Six separate lithium cells keep a robot's position while its power is off. They lie in an open plastic box, 112 x 70 mm with 5 mm corners, on the back of the machine. This part closes the box over a 1 mm rubber seal, 9 mm wide, that is squeezed to 0.8 mm. The box has M3 threads, 9 mm deep, at (±51, ±30) and (0, ±30) from its centre; the cells end 0.4 mm below its rim. A fitter opens it every few years, with coolant and chips about, and it must then seal to IP67 again. 400 a year are needed.

The seal needs even pressure between screws that stand up to 60 mm apart, so stiffness decides. I use a flat plate of 5052 aluminium, 4 mm thick. Bending goes with the cube of thickness, so a 2 mm plate would bow eight times as much between the screws and squeeze the rubber less there.

The plate has the box's own outline, 112 x 70 mm with 5 mm corners, so no edge stands out to catch chips. Six 3.4 mm holes give the M3 screws 0.2 mm of play all round. The underside stays flat: with the seal squeezed it lies 1.2 mm above the cells and cannot bridge them. Laser cutting gives the whole shape, tumbling takes off the burrs, and paint protects it from coolant.

The part in CadQuery (millimetres):

```python
"""Battery lid."""

import cadquery as cq

CLEARANCE = {3: 3.4, 4: 4.5, 5: 5.5, 6: 6.6, 8: 9, 10: 11, 12: 13.5, 16: 18}


def both_sides(*points):
    """The points, and their mirror images in the x axis."""
    return (*points, *((x, -y, *rest) for x, y, *rest in reversed(points) if y))


BATTERY_BOX = (112, 70, 20)
LID_HOLES = both_sides((51, 30), (0, 30), (-51, 30))
LID_SHEET = 4

lid = (
    cq.Workplane("XY")
    .box(*BATTERY_BOX[:2], LID_SHEET, centered=(True, True, False))
    .edges("|Z")
    .fillet(5)
    .cut(
        cq.Workplane("XY")
        .pushPoints(LID_HOLES)
        .circle(CLEARANCE[3] / 2)
        .extrude(LID_SHEET)
    )
)

result = lid
```
